Every joint in a gear puller's legs turns on one bolt, which a fitter must be able to undo to change or turn over a jaw.

Stack, from under the bolt's head:
- 0 to 4 mm: strap.
- 4 to 19 mm: yoke lug or jaw.
- 19 to 23 mm: strap.
- 23 to 25.2 mm: spring washer, squeezed flat.
- 25.2 to 33.6 mm: ISO 4032 M10 nut.

All holes are 10.2 mm. The two straps together pull with up to 41 kN one way, and the middle piece pulls back. The joint swings by hand and must wear slowly. Expect oil, damp and rough handling. The puller has six such joints, so 36,000 bolts are needed a year.

Double shear is mild: 20,500 / 78.5 = 261 MPa on a full 10 mm shank. Bending decides the design. Half the pull on a lever of 2 + 3.75 mm gives 118 N m, against a plastic moment of 183 N m at a yield of 1,100 MPa. On an M10 thread root it would be only 100 N m.

So the shank must be plain through the grip, and a standard M10 bolt, with 26 mm of thread, won't do. This one is plain for 22.5 mm of the 23 mm grip. The thread starts at 24 mm, just before the nut's face at 25.2 mm, and ends at 34 mm, just past the nut.

It is headed from 42CrMo4 wire with a 14 mm hexagon and thread rolled, both quick at 36,000 a year. It is hardened to 40 HRC, which is class 12.9, then zinc plated and baked against hydrogen cracking.

The part in FreeCAD (millimetres):

```python
"""Pivot bolt. The origin lies under the head. Straps, lug and jaw bear on the plain shank."""

from math import cos, radians, sin, tan

import FreeCAD as App
import Part
from FreeCAD import Vector

HEX_LAND = 0.2  # the chamfer of a hexagon begins so far inside its flats
BOLT_D = 10
BOLT_L = 34
BOLT_AF = 14
BOLT_HEAD_H = 5
PLAIN_L, RUN_OUT, ROLLED_D, BOLT_EDGE, BOLT_R = 22.5, 1.5, 9, 0.8, 0.2


def hexagon(across_flats, height, land=HEX_LAND):
    """A hexagon on z = 0, its corners chamfered at 30 degrees."""
    crown = across_flats / 2 - land
    drop = crown * tan(radians(30))
    corner = across_flats / 2 / cos(radians(30))
    points = [
        Vector(corner * cos(radians(a)), corner * sin(radians(a)), 0)
        for a in range(0, 360, 60)
    ]
    prism = Part.Face(Part.makePolygon(points + points[:1])).extrude(Vector(0, 0, height))
    triangle = Part.makePolygon([
        Vector(crown, 0, height),
        Vector(2 * crown, 0, height - drop),
        Vector(2 * crown, 0, height),
        Vector(crown, 0, height),
    ])
    chamfer = Part.Face(triangle).revolve(Vector(0, 0, 0), Vector(0, 0, 1), 360)
    return prism.cut(chamfer)


r, start = BOLT_D / 2, -PLAIN_L - RUN_OUT
shank = Part.makePolygon([
    Vector(0, 0, -BOLT_L),
    Vector(r - BOLT_EDGE, 0, -BOLT_L),
    Vector(r, 0, BOLT_EDGE - BOLT_L),
    Vector(r, 0, start),
    Vector(ROLLED_D / 2, 0, start),
    Vector(r, 0, -PLAIN_L),
    Vector(r, 0, -BOLT_R),
])
fillet = Part.Arc(
    Vector(r, 0, -BOLT_R),
    Vector(r + BOLT_R * (1 - cos(radians(45))), 0, -BOLT_R * (1 - sin(radians(45)))),
    Vector(r + BOLT_R, 0, 0),
).toShape()
collar = Part.makePolygon([
    Vector(r + BOLT_R, 0, 0),
    Vector(r + 1, 0, 0),
    Vector(r + 1, 0, 1),
    Vector(0, 0, 1),
    Vector(0, 0, -BOLT_L),
])
profile = Part.Face(Part.Wire(shank.Edges + [fillet] + collar.Edges))
bolt = profile.revolve(Vector(0, 0, 0), Vector(0, 0, 1), 360)
bolt = bolt.fuse(hexagon(BOLT_AF, BOLT_HEAD_H)).removeSplitter()

result = bolt
Part.show(result)
```
